In a percussion head, a 4.3 g hardened steel projectile, 5.94 mm across, arrives at about 20 m/s. This part takes the hit and passes it to a soft cap.

Heights from the upper face of the nose ring:
- The ring's bore is 14.2 mm, reaching down to -6. The soft cap's inner floor is at -10.
- Above the ring is a pocket 21 mm across and 9 high.
- The part floats there between two O-rings 14 x 3, each squeezed to 2.5 mm high.
- An 8 mm bore continues from 9 to 10.5, then a 6 mm guide tube. Impact is at 21, and air must flow past inside the tube.
- Static push from the cap: 100 N.
- Air may be damp. 100 a year.

Steel meeting steel at 20 m/s gives a stress of roughly half of density x sound speed x velocity: 0.5 x 7,800 x 5,100 x 20, about 400 MPa at each blow. Soft stainless would mushroom. I use 420, turned and then hardened to 52 HRC, which also bears damp air.

The flange is 20 mm across and 4 thick. With 2.5 mm above and below for the O-rings it fills the 9 mm pocket. A 14 mm body passes the nose ring with 0.1 mm all round and ends on the cap's floor.

Upward, a 5 mm stem reaches the point of impact and leaves 0.5 mm all round for air in the guide tube. Its root widens in a cone to 8 mm, which eases the step where the blow enters the body.

It floats in rubber, so nothing is ground after hardening.

The part in FreeCAD (millimetres):

```python
"""Transmitter. z = 0 is the face of the arm's tool flange; the nose ring's upper face, from which the brief counts, is at NOSE_Z = -175. Up is the same."""

import FreeCAD as App
import Part
from FreeCAD import Vector

SENSOR_H = 35
BRACKET_H = 20
BARREL_L = 110
NOSE_L = 10
CHAMBER_L = 104
ANVIL_D = 20
ANVIL_T = 4
ANVIL_TIP = 14
NOSE_RING = 6
O_ROOM = 2.5
STEM = 5
BRACKET_Z = -SENSOR_H - BRACKET_H
NOSE_Z = BRACKET_Z - BARREL_L - NOSE_L
ANVIL_Z = NOSE_Z + O_ROOM  # underside of the transmitter's flange, between two squeezed O-rings
RETURN_Z = BRACKET_Z - CHAMBER_L + 2  # holes through the guide tube's wall: air ahead of the projectile goes out here into a chamber round the tube, and later drives it back
SHOT_Z = RETURN_Z + 3  # where the projectile strikes, just above those holes, so that they are still open


def turned(outline):
    """Revolves (radius, height) points about z."""
    points = [Vector(r, 0, z) for r, z in outline]
    section = Part.Face(Part.makePolygon(points + points[:1]))
    return section.revolve(Vector(0, 0, 0), Vector(0, 0, 1), 360)


TIP_FLOOR = NOSE_Z - NOSE_RING - 4


def transmitter_outline():
    r, stem, top = ANVIL_TIP / 2, STEM / 2, ANVIL_Z + ANVIL_T
    root = top + O_ROOM - 1
    return [(0, TIP_FLOOR), (r - 1, TIP_FLOOR), (r, TIP_FLOOR + 1), (r, ANVIL_Z - 0.5), (r + 0.5, ANVIL_Z), (ANVIL_D / 2, ANVIL_Z), (ANVIL_D / 2, top),
            (r + 0.5, top), (r, top + 0.5), (r, root), (stem + 1.5, root), (stem, root + 2), (stem, SHOT_Z - 0.4), (stem - 0.4, SHOT_Z), (0, SHOT_Z)]


anvil = turned(transmitter_outline())

result = anvil
Part.show(result)
```
